This carriage bears a wafer chuck's spindle and its belt drive on a ±10 mm slide. Origin: spindle axis, top of the guide blocks.

- Four blocks, 20 mm wide, at x ±14.75, y ±42; M3 taps 10 x 15 mm apart, 3 mm deep.
- Ball nut along x at y 46, z 24: body 14 mm, 12 mm long; flange's bearing face at x = -25, facing -x; M3 at y ±5.25, z ±9.1 from its axis.
- Buffers at x -47 and 35, y 41 and 51, z 6.
- Spindle housing on z 70: 30 mm pilot; M3 at (±12, ±27).
- Encoder under z 62: M3 at (0, ±18).
- Pulley, 46.5 mm over its belt, z 42 to 51; the belt leaves toward -x.
- Motor plate on z 57, ending at x -25, sliding 2 mm each way: M3 at (-31, ±28).
- Small parts, M3: end face x 25 at y ±28, z 29.5; face y -31 at x 10 and 20, z 15.5; face y 31 at x 10, z 46.
- Stall: 560 N, resisted 166 mm up.
- 300 a year.

The belt has to run out below the spindle's seat, so the carriage is a bridge: two legs with outward feet on the guide blocks. It is milled from one piece of 6061-T6, which leaves no joints to slip in a stall, and anodised.

- **Legs:** 6 mm thick, from y 25 to 31. Inside, the belt reaches 23.3 mm; outside, the block screws' counterbores begin at 31.4 mm.
- **Feet:** 10 mm thick over the blocks. Heads sunk 4.5 mm leave 5.5 mm, so an 8 mm screw enters the 3 mm taps by 2.5 mm. One foot has a shoulder for its blocks and the other 1 mm of room, so the rails are not forced.
- **Length:** 62 mm. The ends of the foot on the screw's side meet the buffers after 10 mm each way.
- **Lug:** 12 mm thick like the nut's body, and joined to both foot and leg.
- **Top:** 8 mm thick, bored 30 mm for the housing. At x = -23 it steps down to the motor plate's seat, leaving the plate 2 mm to slide.

The model, in FreeCAD:

```python
"""X carriage. A bridge on two feet, with the belt running between its legs; z is the height over the product's floor, and the top of the guide blocks, the brief's z 0, is at 39."""

import math
import FreeCAD as App
import Part
from FreeCAD import Vector

UP, DOWN, RIGHT, LEFT, BACK = Vector(0, 0, 1), Vector(0, 0, -1), Vector(1, 0, 0), Vector(-1, 0, 0), Vector(0, 1, 0)
BASE_T = 10
THREAD = {2.5: (0.45, 2.9, 5, 5.6), 3: (0.5, 3.4, 6.2, 6.72), 4: (0.7, 4.5, 8, 8.96)}
DRILL_POINT = math.tan(math.radians(20)) / 2  # height of a 140 degree point, as a share of the diameter
TAP_SHORT = 6
GUIDE = {
    12: dict(rail_h=8, length=195, holes=8, pitch=25, sink=4.5, block=(34.7, 27), apart=36, height=13, gap=3, screws=(15, 20), tap=3.5),
    9: dict(rail_h=6.5, length=80, holes=4, pitch=20, sink=3.5, block=(28.9, 20), apart=29.5, height=10, gap=2, screws=(10, 15), tap=3),
}
RAIL_SEAT, RAIL_ROOM = 1, 1  # depth of the seats for rails and blocks, and the room beside one rail's blocks
X_GAUGE = 84
X_BLOCK_SINK = 4.5
DECK_T, FOOT_T, BRIDGE_T = 9, 10, 8
DECK_Z = BASE_T - 2 * RAIL_SEAT + GUIDE[12]["height"]
DECK_TOP = DECK_Z + DECK_T
FOOT_Z = DECK_TOP - RAIL_SEAT + GUIDE[9]["height"]
SLIDE_XS = (-37, 25)
LUG_T = 12
LEG_Y, FOOT_Y, BRIDGE_Z, BRIDGE_STEP_X = (25, 31), 56, 101, -23
BRIDGE_TOP = BRIDGE_Z + BRIDGE_T
SCREW_H = 33
X_SCREW_Y = 46
MOTOR_WALL = 5
NUT_D = 14
NUT_CIRCLE = 21
NUT_HOLE, LUG_TOP = NUT_D + 0.5, DECK_TOP + SCREW_H + 14
HOUSING_PILOT = 30
ENCODER_PITCH = 36
MOTOR_PLATE_Z = BRIDGE_Z - MOTOR_WALL
TAB_TOP = 73
CLIP_REACH = 7
THETA_LEAD_Z = 92


def pair(pitch):
    return [-pitch / 2, pitch / 2]


def grid(us, vs):
    return [(u, v) for u in us for v in vs]


def at_z(points, z):
    return [(x, y, z) for x, y in points]


def at_y(points, y):
    return [(x, y, z) for x, z in points]


def at_x(points, x):
    return [(x, y, z) for y, z in points]


def block_holes(size):
    return grid(*map(pair, GUIDE[size]["screws"]))


THETA_CLIP_AT = (10, THETA_LEAD_Z - CLIP_REACH)
NUT_HOLES = grid(pair(NUT_CIRCLE * math.cos(math.radians(30))), pair(NUT_CIRCLE * math.sin(math.radians(30))))
X_BLOCK_HOLES = [(x + u, y + v) for x, y in grid(pair(GUIDE[9]["apart"]), pair(X_GAUGE)) for u, v in block_holes(9)]
HOUSING_HOLES, ENCODER_HOLES, MOTOR_PLATE_HOLES = grid(pair(24), pair(54)), grid([0], pair(ENCODER_PITCH)), grid([-31], pair(sum(LEG_Y)))
X_FLAG_HOLES = grid((10, 20), [54.5])
TAB_HOLES = grid(pair(sum(LEG_Y)), [TAB_TOP - 4.5])


def block(xs, ys, zs):
    """A box between limits."""
    return Part.makeBox(xs[1] - xs[0], ys[1] - ys[0], zs[1] - zs[0], Vector(xs[0], ys[0], zs[0]))


def both_sides(corners):
    return corners + [(-u, v) for u, v in reversed(corners)]


def drilled(points, way, d, deep):
    return [Part.makeCylinder(d / 2, deep, Vector(*point), way) for point in points]


def coned(points, way, mouth, d, deep, start=0):
    return [Part.makeCone(mouth / 2, d / 2, deep, Vector(*point) + way * start, way) for point in points]


def blind(points, way, d, deep):
    """A hole that ends in the point of a 140 degree drill."""
    return drilled(points, way, d, deep) + coned(points, way, d, 0, DRILL_POINT * d, deep)


def tapped(points, way, size, deep):
    pitch = THREAD[size][0]
    return blind(points, way, size - pitch, deep + 2 * pitch) + drilled(points, way, size, deep)


def cleared(points, way, size, deep):
    return drilled(points, way, THREAD[size][1], deep)


def counterbored(points, way, size, deep, sink):
    return cleared(points, way, size, deep) + drilled(points, way, THREAD[size][2], sink)


def seat(points, way, d, deep, lead_in=0.4):
    return drilled(points, way, d, deep) + coned(points, way, d + 2 * lead_in, d, lead_in)


(inner, outer), (left, right), toe, axis = LEG_Y, SLIDE_XS, FOOT_Z + FOOT_T, DECK_TOP + SCREW_H
heel, shoulder = FOOT_Z - RAIL_SEAT, (X_GAUGE - GUIDE[9]["block"][1]) / 2
side = [(inner, BRIDGE_Z), (inner, heel), (FOOT_Y, heel), (FOOT_Y, toe), (outer, toe), (outer, BRIDGE_TOP)]
corners = [Vector(left, y, z) for y, z in both_sides(side)]
bridge = Part.Face(Part.makePolygon(corners + corners[:1])).extrude(Vector(right - left, 0, 0))
for ys in ((shoulder, FOOT_Y), (-FOOT_Y, RAIL_ROOM - shoulder)):
    bridge = bridge.cut(block(SLIDE_XS, ys, (heel, FOOT_Z)))
bridge = bridge.cut(block((left, BRIDGE_STEP_X), pair(2 * outer), (MOTOR_PLATE_Z, BRIDGE_TOP)))

# nut lug, rounded into the leg
lug_x, lug_r = left + LUG_T, 6.2
bend = lug_r * (1 - math.sqrt(0.5))
outline = Part.makePolygon([Vector(x, y, toe) for x, y in (
    (lug_x, outer + lug_r), (lug_x, FOOT_Y), (left, FOOT_Y), (left, inner), (0, inner), (0, outer), (lug_x + lug_r, outer))])
corner = Part.Arc(Vector(lug_x + lug_r, outer, toe), Vector(lug_x + bend, outer + bend, toe), Vector(lug_x, outer + lug_r, toe))
lug = Part.Face(Part.Wire(outline.Edges + [corner.toShape()])).extrude(Vector(0, 0, LUG_TOP - toe))
bridge = bridge.fuse(lug).removeSplitter()

for holes in (
    seat([(left, X_SCREW_Y, axis)], RIGHT, NUT_HOLE, LUG_T),
    drilled([(left, X_SCREW_Y + y, axis + z) for z, y in NUT_HOLES], RIGHT, 3, LUG_T),
    counterbored(at_z(X_BLOCK_HOLES, toe), DOWN, 3, FOOT_T, X_BLOCK_SINK),
    seat([(0, 0, BRIDGE_TOP)], DOWN, HOUSING_PILOT, BRIDGE_T),
    tapped(at_z(HOUSING_HOLES, BRIDGE_TOP) + at_z(MOTOR_PLATE_HOLES, MOTOR_PLATE_Z), DOWN, 3, TAP_SHORT),
    drilled(at_z(ENCODER_HOLES, BRIDGE_Z), UP, 3, BRIDGE_T),
    drilled(at_y(X_FLAG_HOLES, -outer) + at_y([THETA_CLIP_AT], inner), BACK, 3, outer - inner),
    tapped(at_x(TAB_HOLES, right), LEFT, 3, TAP_SHORT),
):
    for hole in holes:
        bridge = bridge.cut(hole)

result = bridge.removeSplitter()
Part.show(result)
```
